The index finger starts each dose of an electronic pipette with this button in the back of the grip. The same finger also carries the instrument, so a resting grip must not trigger it. Heights count outward from the circuit board behind it.

- Switch: body 5.2 square and 0.9 high, plunger top at 1.5, works at 2.6 N after 0.3 of travel.
- Spring: 4.2 across, stands round the plunger on the switch body at 0.9. It gives 1.6 N at 2.7 long, with 1.15 N more per mm.
- Grip: opening 9.4 x 13.4 with round corners, an inner stop face at 2.4, and outer skin at about 5.4 on the middle line, curving down to about 4.7 at the opening's long sides.
- Total force at the finger: 3 to 6 N.
- The button goes in from inside and cannot fall out.
- Ethanol wiping; 3,000 a year.

A wrapped finger must pass over the button, and a fingertip must find it. So its face ends 4.1 mm above the board, 0.6 mm below the grip's skin at the opening's long sides and about 1.3 mm below it on the middle line. The long sides set the depth, because the skin there is down to 4.7 mm. A face only 0.6 mm below the middle line, at 4.8 mm, would stand 0.1 mm above them, and a finger laid across the grip would rest on the button.

It is moulded in ABS, 9 x 13 mm, with 0.2 mm of room on each side and a 1 mm round on the outer edge. Two tabs, 1 mm thick, reach 1.5 mm past the ends of the opening and rest on the inner stop face.

The back is hollowed 2 mm deep, which leaves a floor 0.7 mm thick under the face. The floor compresses the spring to 2.5 mm, which holds the button out with 1.6 + 0.2 x 1.15 = 1.8 N. A 2.2 mm post inside the spring ends 0.3 mm short of the plunger, so the switch is never preloaded. After 0.6 mm of travel the finger feels 1.8 + 0.7 + 2.6 = 5.1 N, inside the band. The spring is then 1.9 mm long. By its rate it has about four turns of 0.35 mm wire, which even with unground ends close up only at 5 x 0.35 = 1.75 mm.

The model, in build123d:

```python
"""Start button. Sunk 0.6 below the opening's long sides, where the rounded grip is lowest: a finger that wraps the grip bridges it, and only a fingertip works it.

Here z counts outward from the grip's inner stop face, 2.4 above the board. START_SEAT and GRIP_BOARD_Y count from the grip's axis.
"""

from build123d import *

CUT = Mode.SUBTRACT
DRAFT = 0.6
START_W = 9
START_H = 13
START_SEAT = 15.8
START_HOLLOW = 1
START_FACE = 1.7
START_GAP = 0.3
GRIP_BOARD_Y = 11.8
GRIP_BOARD_T = 1.6
GRIP_BOARD_BACK = GRIP_BOARD_Y + GRIP_BOARD_T
START_SWITCH_H = 1.5


def level(z, x=0, y=0, way=1):
    """A sketch plane that looks up or down."""
    return Plane((x, y, z), x_dir=(1, 0, 0), z_dir=(0, 0, way))


def post(plane, d, length, taper=DRAFT, mode=Mode.ADD):
    """A round boss or hole that narrows away from the plane."""
    with BuildSketch(plane) as s:
        Circle(d / 2)
    extrude(s.sketch, length, dir=plane.z_dir, taper=taper, mode=mode)


def pad(plane, w, h, length, r=0, taper=DRAFT, mode=Mode.ADD):
    """An oblong boss or pocket that narrows away from the plane."""
    with BuildPart() as p:
        with BuildSketch(plane) as s:
            Rectangle(w, h)
            if r:
                fillet(s.vertices(), r)
        extrude(amount=length)
        if taper:
            draft(p.faces().filter_by(plane, reverse=True), plane, taper)
    add(p.part, mode=mode)


with BuildPart() as p:
    pad(level(-1), START_W, START_H, START_FACE + 1, 4)
    fillet(p.edges().group_by(Axis.Z)[-1], 1)
    pad(level(-1), START_W - 4, START_H + 3.4, 1, 1, taper=0)
    pad(level(-1), START_W - 2.4, START_H - 2.4, START_HOLLOW + 1, 2.8, mode=CUT)
    post(level(GRIP_BOARD_BACK + START_SWITCH_H + START_GAP - START_SEAT), 2.2, 2.2, taper=-DRAFT)

result = p.part
```
